- Frame of a wearable robot hand; joins four fingers and a thumb to the wrist. 50 a year, indoors.
- Datum: wrist centre; x to the fingers, y to the thumb side, z to the back of the hand.
- Wrist: a block 31.2 mm wide turns between its cheeks on two 5 × 6 mm shoulder screws along y; ±35°.
- Two 42 N wrist actuators end in brackets with pins at (5, ±30, −35). Each bracket swivels about y on a 6 × 10 mm sleeve, its base 9 mm inboard of the pin.
- Knuckles (x, y, z, splay): (137, 23, −12, 0°), (139, 0, −12, −6°), (135, −22.5, −14.5, −12°), (126, −43.4, −17, −18°). Finger frames are 20 mm wide, with soles 13 mm below the knuckle, M3 threads 14 and 23 mm behind it, and a locating peg, 4 mm across and 2 mm long, 18.5 mm behind it and 5 mm to the thumb side.
- Thumb: a 43 mm long bar swings 70° about a 6 mm axle through (92, 34, −33), direction (−0.85, 0.23, 0.48), and reaches from −16.5 to 26.5 mm along it.
- Its 45 N actuator is anchored at (72, −11, −6).
- A 58 × 44 mm circuit board is screwed on at (40, ±13, 8), the cover at (31, ±13, 14), and both at (73, −18.3, 8), with 2.2 mm tapping screws. A 3.5 mm cable enters at (44, −24.6, −7).
- 10 N at the fingertips must barely open the hand.

The interfaces point in many directions and the thumb needs a large window, so I sinter the palm in PA12 as one piece; 50 a year wouldn't pay for a mould with so many slides.

It is a dish with 3.5 mm walls and a solid floor, 6 to 11 mm thick under the fingers. Each finger frame gets a bed, and 3 mm of floor stays between it and its screw heads.

The window cuts the direct path from fingers to wrist. A thick keel, a 4 mm rib on it and the wall beside the little finger carry the load past it. The little finger's bed thins that wall to 1.5 mm. I estimate 2 mm of opening at 10 N, to be tested.

The wrist cheeks are 5.4 mm thick under the shoulder screws' heads, with bores drilled to 5.1 mm. Two blocks on short lugs hold the actuator swivels in 6.1 mm bores, 9.6 mm long, so a 10 mm sleeve keeps 0.4 mm of float. The thumb's lugs are 5.5 mm thick and reamed for the standing axle; a strut ties the upper one to the ring at the wrist.

The model, in build123d:

```python
"""Palm. A dish with a window for the thumb. A keel, its rib and the wall beside the little finger carry the fingers' plate past that window."""

import math
from build123d import *

PLAY = 0.6  # between printed faces that move
FREE = 0.4  # a printed hole over its screw
EASY = 0.1  # a drilled hole over the pin or shoulder that turns in it
LEAD = 0.5  # lead-in chamfer
PILOT = 1.8  # for the 2.2 tapping screws
SUNK_HEAD, SUNK_DEPTH = 2.24, 0.62  # ISO 10642, times d
COMPACT_WIDE = 15
COMPACT_ROD = 5
THUMB_AXLE = (6, 4, 50, 10)
FINGER_AXLE = (5, 2.5, 15, 8)
SPACER_LEAD = 0.3
ALUMINIUM_SPACER_D = 6  # outer diameter
ALUMINIUM_SPACER_L = 10  # length
SHOULDER = (5, 6)
SHOULDER_FLOAT = 0.2  # under its head
EYE_PIN = (3, 12)
EYE_GAP = COMPACT_ROD + PLAY  # between the ears beside the swing actuator's eye
BRACKET_HIGH = 9
SWIVEL_FLOAT = 0.2  # at each end of a wrist bracket's sleeve
SWIVEL_SEAT = BRACKET_HIGH + SWIVEL_FLOAT  # from the pin to the printed face
SWIVEL_BORE, SWIVEL_LONG = ALUMINIUM_SPACER_D + EASY, ALUMINIUM_SPACER_L - 2 * SWIVEL_FLOAT  # the bore behind that face
HORN_EYE = (-123, 30, -35)
CROSS = (20, 31.2, 22)
WRIST_CHEEK_R, WRIST_CHEEK_IN, WRIST_RECESS, WRIST_RECESS_Y = 11, 16, 15, CROSS[1] / 2 + SHOULDER[1] - SHOULDER_FLOAT
RING_FROM, RING_TO, RING_A, RING_B = 22, 27, 28, 24
HEEL, HEEL_BACK, HEEL_FRONT, HEEL_HIGH, HEEL_R = (5, -35), 6, 12, 14, 4  # the axis of the swivels; their two blocks, behind and before it; their corners
HEEL_LUG = [(9, -29), (RING_FROM, -17), (RING_TO + 4, -14), (RING_TO + 4, -21), (16, -35)]  # from a block to the ring
SWIVEL_FACE = HORN_EYE[1] - SWIVEL_SEAT  # y of the blocks' outer faces
LINK_THICK = 2.5
DIGIT_HALF = FINGER_AXLE[2] / 2 + LINK_THICK
PIN_BOSS = 3.2
NOSE_ROOT = -8.5
MOUNT_SOLE = -13
MOUNT_SCREWS = (-14, -23)
MOUNT_PLAN = [(-50.5, EYE_PIN[1] / 2), (-44, 8.85), (-21, DIGIT_HALF), (10, DIGIT_HALF)]  # x, half the width: the fingers converge behind
PEG_AT, PEG, PEG_LONG = (-18.5, 5), 4, 2  # locates a finger in its bed on the palm
KNUCKLES = {"index": (137, 23, -12, 0), "middle": (139, 0, -12, -6), "ring": (135, -22.5, -14.5, -12), "little": (126, -43.4, -17, -18)}  # x, y, z, splay
THUMB = Location((92, 34, -33), (-26, -58, 97))
CARRIER_SOLE = -16.5
CARRIER_TOP = 26.5
CARRIER_BAR = 12
LUG = 5.5
LUG_R = 5.5
LOWER_ROOT, UPPER_ROOT, STRUT, STRUT_FOOT = (-7, -9.5), (-8, 7), (8, 12), (24.5, 18, -10)  # where the hinge's lugs are held
HINGE_FROM, HINGE_TO = CARRIER_SOLE - PLAY / 2 - LUG, CARRIER_TOP + PLAY / 2 + LUG  # over the lugs
THUMB_WINDOW = [(38, 45), (38, 21), (46, 12), (53, -9), (65, -12), (73, -12), (82, -2.5), (100, -2.5), (106.5, 3.5), (106.5, 26), (105, 28), (105, 45)]
SWING_Z = CARRIER_TOP - COMPACT_WIDE / 2
SWING_ANCHOR = (-51, 13)
SWING_ROOT = (-58, 18)
PALM_ROWS = [(26, -26, 26, -24, 21), (50, -29, 27, -30, 16), (80, -40.5, 30, -36, 8), (134, -59.2, 35, -36, 7)]  # x, y from, y to, sole, corner
PALM_WALL, PALM_FLOOR = 3.5, -25  # the top of the solid floor under the fingers
PALM_RIM = [(20, -6), (42, -13), (64, -13), (80, -10), (106, -10), (120, PALM_FLOOR), (140, PALM_FLOOR)]  # x, z of the wall beside the little finger
KEEL_FROM, KEEL_TO, KEEL_TOP = 48, 85, -19  # the thick floor beside the thumb's window
SPINE_Y, SPINE_THICK, SPINE_TOP = -17.5, 4, [(RING_TO - 1, 7), (74, 2), (82, KEEL_TOP)]  # the rib on that keel
HAND_EYE, HAND_CABLE = (44, -24.6, -7), 3.5  # an open eye, into which the cable snaps where it enters the hand
COVER_SCREWS, COVER_SEAT = [(31, -13), (31, 13)], 14
HAND_BOARD_AT = (65, -5, 8)
HAND_HOLES, HAND_POST = [(-25, -8), (-25, 18)], (8, -13.3)


def polar(r, angle, centre=(0, 0)):
    return centre[0] + r * math.cos(math.radians(angle)), centre[1] + r * math.sin(math.radians(angle))


def bearing(a, b):
    return math.degrees(math.atan2(b[1] - a[1], b[0] - a[0]))


def axle_heads(sizes):
    """From the middle of an axle to the tops of its screws, whose cones seat in its ends."""
    _, d, long, _ = sizes
    return long / 2 - SPACER_LEAD + SUNK_DEPTH * d


def knuckle(finger):
    x, y, z, splay = KNUCKLES[finger]
    return Location((x, y, z), (0, 0, splay))


X, Y, Z = Vector(1, 0, 0), Vector(0, 1, 0), Vector(0, 0, 1)
UP = (Align.CENTER, Align.CENTER, Align.MIN)


def aim(at, way, side=None):
    """A place whose z points along way."""
    return Location(Plane(origin=at, x_dir=side, z_dir=way))


def spot(place, *point):
    return (place * Location(point)).position


def heading(place, way):
    return spot(place, *way) - place.position


def block(x, y, z, mode=Mode.ADD, on=Location()):
    """A box between two values of each of x, y and z."""
    with Locations(on * Pos(sum(x) / 2, sum(y) / 2, sum(z) / 2)):
        Box(abs(x[1] - x[0]), abs(y[1] - y[0]), abs(z[1] - z[0]), mode=mode)


def boss(at, way, d, length, mode=Mode.ADD):
    with Locations(aim(at, way)):
        Cylinder(d / 2, length, align=UP, mode=mode)


def bore(at, way, d, depth, lead=0):
    boss(at, way, d, depth, Mode.SUBTRACT)
    if lead:
        with Locations(aim(at, way)):
            Cone(d / 2 + lead, d / 2, lead, align=UP, mode=Mode.SUBTRACT)


def countersink(at, way, d):
    with Locations(aim(at, way)):
        Cone(SUNK_HEAD * d / 2, d / 2, SUNK_DEPTH * d, align=UP, mode=Mode.SUBTRACT)


def axle_seat(at, way, sizes, span):
    """Through both cheeks of a fork, with a countersink on each side; at is the fork's middle."""
    hole, d, _, _ = sizes
    bore(Vector(at) - way * span / 2, way, hole, span)
    for s in (1, -1):
        head = Vector(at) + way * s * axle_heads(sizes)
        countersink(head, -way * s, d)
        bore(head, way * s, SUNK_HEAD * d, span / 2 - axle_heads(sizes))


def flare(at, way, across, gap, high):
    """The lead-in of a fork: at is the middle of its mouth, and way points into it."""
    with BuildSketch(Plane(at, way, way.cross(across)), mode=Mode.PRIVATE) as wedge:
        outline((0, -gap / 2 - LEAD), (0, gap / 2 + LEAD), (3 * LEAD, gap / 2), (3 * LEAD, -gap / 2))
    extrude(wedge.sketch, high / 2, both=True, mode=Mode.SUBTRACT)


def web(a, ra, b, rb):
    """In a sketch: two circles and what lies between their tangents."""
    along, spread = bearing(a, b), math.degrees(math.acos((ra - rb) / math.dist(a, b)))
    Polygon(polar(ra, along - spread, a), polar(rb, along - spread, b), polar(rb, along + spread, b), polar(ra, along + spread, a), align=None)
    for centre, r in ((a, ra), (b, rb)):
        with Locations(centre):
            Circle(r)


def outline(*points, mode=Mode.ADD):
    """In a sketch: a polygon, whichever way round its corners are given."""
    area = sum(a[0] * b[1] - a[1] * b[0] for a, b in zip(points, points[1:] + points[:1]))
    Polygon(*(points if area > 0 else points[::-1]), align=None, mode=mode)


def both_sides(side, more=0):
    """In a sketch: an outline that is given by x and half its width."""
    outline(*[(x, y + more) for x, y in side], *[(x, -y - more) for x, y in side[::-1]])


def dish(wall):
    with BuildPart(mode=Mode.PRIVATE) as body:
        for x, y0, y1, sole, corner in PALM_ROWS:
            with BuildSketch(Plane.YZ.offset(x)):
                with Locations(((y0 + y1) / 2, sole + 30)):
                    RectangleRounded(y1 - y0 - 2 * wall, 60 - 2 * wall, corner - wall)
        loft(ruled=True)
    return body.part


sole, (low, high) = PALM_ROWS[-1][3], (HINGE_FROM + LUG, HINGE_TO - LUG)
with BuildPart() as plate:
    add(dish(0))
    with BuildPart(mode=Mode.PRIVATE) as hollow:
        add(dish(PALM_WALL))
        with BuildSketch(Plane.XZ):
            outline((KEEL_FROM - 12, sole), (KEEL_FROM - 12, PALM_FLOOR), (KEEL_FROM, KEEL_TOP), (KEEL_TO, KEEL_TOP), (KEEL_TO, PALM_FLOOR), (140, PALM_FLOOR), (140, sole))
        extrude(amount=70, both=True, mode=Mode.SUBTRACT)
    add(hollow.part, mode=Mode.SUBTRACT)
    with BuildSketch(Plane.XZ):
        outline(*PALM_RIM, (140, 60), (20, 60))
    extrude(amount=70, both=True, mode=Mode.SUBTRACT)
    with BuildSketch(Plane.XY.offset(-40)):
        ends = [spot(knuckle(f), NOSE_ROOT, y, 0) for f in KNUCKLES for y in (DIGIT_HALF, -DIGIT_HALF)]
        outline((ends[0].X, 45), *[(p.X, p.Y) for p in ends], (ends[-1].X - 3, -62), (150, -62), (150, 45))
        outline(*THUMB_WINDOW)
    extrude(amount=50, mode=Mode.SUBTRACT)
    block((KEEL_TO, 140), (-20, 45), (PALM_FLOOR, 0), Mode.SUBTRACT)
with BuildPart() as palm:
    with BuildSketch(Plane.XZ):  # cheeks
        Circle(WRIST_CHEEK_R)
        outline((0, -WRIST_CHEEK_R), (RING_FROM, -14), (RING_FROM, 14), (0, WRIST_CHEEK_R))
    extrude(amount=RING_A, both=True)
    block((-20, RING_FROM), (-WRIST_CHEEK_IN, WRIST_CHEEK_IN), (-20, 20), Mode.SUBTRACT)
    with BuildSketch(Plane.YZ):
        Ellipse(RING_A - 0.7, RING_B - 0.7)
    extrude(amount=RING_TO, both=True, mode=Mode.INTERSECT)
    with BuildSketch(Plane.YZ.offset(RING_FROM)):  # ring
        Ellipse(RING_A, RING_B)
        Ellipse(WRIST_CHEEK_IN - 1, 12, mode=Mode.SUBTRACT)
    extrude(amount=RING_TO - RING_FROM)
    with BuildSketch(Plane.YZ.offset((RING_FROM + RING_TO) / 2)):  # its seam
        Ellipse(RING_A + 1, RING_B + 1)
        Ellipse(RING_A - 0.5, RING_B - 0.5, mode=Mode.SUBTRACT)
    extrude(amount=0.4, both=True, mode=Mode.SUBTRACT)
    add(plate.part)
    with BuildSketch(Plane.XZ.offset(-SPINE_Y)):
        outline(*SPINE_TOP, (KEEL_FROM, KEEL_TOP - 2), (RING_TO - 1, -14))
    extrude(amount=SPINE_THICK / 2, both=True)
    for s in (1, -1):  # the heel: a block for each swivel, on a lug of the ring
        with BuildSketch(Plane.XZ.offset(s * SWIVEL_FACE)):
            with Locations((HEEL[0] - HEEL_BACK, HEEL[1])):
                RectangleRounded(HEEL_BACK + HEEL_FRONT, HEEL_HIGH, HEEL_R, align=(Align.MIN, Align.CENTER))
        extrude(amount=-s * SWIVEL_LONG)
        with BuildSketch(Plane.XZ.offset(s * (SWIVEL_FACE - 1.5))):
            outline(*HEEL_LUG)
        extrude(amount=s * (1.5 - SWIVEL_LONG))
    for s in (1, -1):
        bore((HEEL[0], s * SWIVEL_FACE, HEEL[1]), -s * Y, SWIVEL_BORE, SWIVEL_LONG, LEAD)
        bore((0, s * WRIST_RECESS_Y, 0), -s * Y, SHOULDER[0] + EASY, WRIST_RECESS_Y, LEAD)
        bore((0, s * WRIST_RECESS_Y, 0), s * Y, WRIST_RECESS, 8)
    flare((-WRIST_CHEEK_R, 0, 0), X, Y, 2 * WRIST_CHEEK_IN, 2 * WRIST_CHEEK_R)
    for z, root in ((HINGE_FROM, LOWER_ROOT), (high, UPPER_ROOT)):  # the thumb's hinge
        with BuildSketch(Plane(THUMB).offset(z)):
            web((0, 0), LUG_R, root, LUG_R - 0.5)
        extrude(amount=LUG)
    start = spot(THUMB, *UPPER_ROOT, high + LUG / 2)  # a strut ties the upper lug to the ring
    with Locations(aim(start, Vector(STRUT_FOOT) - start)):
        Cone(STRUT[0] / 2, STRUT[1] / 2, (Vector(STRUT_FOOT) - start).length, align=UP)
    with BuildSketch(Plane.XY.offset(sole)):
        outline((106, 20), (126, 20), (125, 33), (114, 38), (106, 36))
    extrude(amount=PALM_FLOOR - sole - 2)
    with BuildSketch(Plane.YZ.offset(HAND_EYE[0])):
        web(HAND_EYE[1:], 4.2, (SPINE_Y - 1, HAND_EYE[2] - 3), 2.5)
        with Locations(HAND_EYE[1:]):
            Circle(HAND_CABLE / 2 + FREE, mode=Mode.SUBTRACT)
            Rectangle(HAND_CABLE - FREE, 6, align=(Align.CENTER, Align.MIN), mode=Mode.SUBTRACT)
    extrude(amount=2, both=True)
    for finger in KNUCKLES:  # a bed for each finger
        at = knuckle(finger)
        with BuildSketch(Plane(at).offset(MOUNT_SOLE)):
            both_sides(MOUNT_PLAN, FREE)
            outline((MOUNT_PLAN[0][0], 0), (MOUNT_PLAN[0][0], 12), (10, 15), (10, 0))
        extrude(amount=30, mode=Mode.SUBTRACT)
        bore(spot(at, *PEG_AT, MOUNT_SOLE), -Z, PEG + FREE, PEG_LONG + 0.3, 0.3)
        for x in MOUNT_SCREWS:
            bore(spot(at, x, 0, MOUNT_SOLE), -Z, 3 + FREE, 12)
            bore(spot(at, x, 0, MOUNT_SOLE - 3), -Z, 6.2, 30)
    bore(spot(THUMB, 0, 0, low), heading(THUMB, Z), CARRIER_BAR * math.sqrt(2), high - low)
    axle_seat(spot(THUMB, 0, 0, (low + high) / 2), heading(THUMB, Z), THUMB_AXLE, HINGE_TO - HINGE_FROM)
    with BuildPart(mode=Mode.PRIVATE) as ears:  # the anchor of the swing actuator, on the rib
        for s in (1, -1):
            with BuildSketch(Plane(THUMB).offset(SWING_Z + s * EYE_GAP / 2)):
                web(SWING_ANCHOR, PIN_BOSS + 0.3, SWING_ROOT, PIN_BOSS + 1.5)
            extrude(amount=s * (EYE_PIN[1] - EYE_GAP) / 2)
        split(bisect_by=Plane.XZ.offset(-SPINE_Y), keep=Keep.BOTTOM)
    add(ears.part)
    bore(spot(THUMB, *SWING_ANCHOR, SWING_Z + EYE_PIN[1] / 2), heading(THUMB, -Z), EYE_PIN[0], EYE_PIN[1], 0.3)
    for x, y in COVER_SCREWS:
        block((RING_TO - 1, x + 3.5), (y - 3.5, y + 3.5), (COVER_SEAT - 7, COVER_SEAT))
        bore((x, y, COVER_SEAT), -Z, PILOT, 7, 0.3)
    for x, y in HAND_HOLES:  # ledges for the board
        top = Vector(HAND_BOARD_AT) + (x, y, 0)
        block((RING_TO - 1, top.X + 3), (top.Y - 3.5, top.Y + 3.5), (top.Z - 7, top.Z))
        bore(top, -Z, PILOT, 7, 0.3)
    top = Vector(HAND_BOARD_AT) + HAND_POST  # the post under the board and the cover
    boss(top, -Z, 7.4, top.Z - PALM_FLOOR)
    bore(top, -Z, 2.6, 50)
    bore(top - 3 * Z, -Z, 4.8, 50)

result = palm.part
```
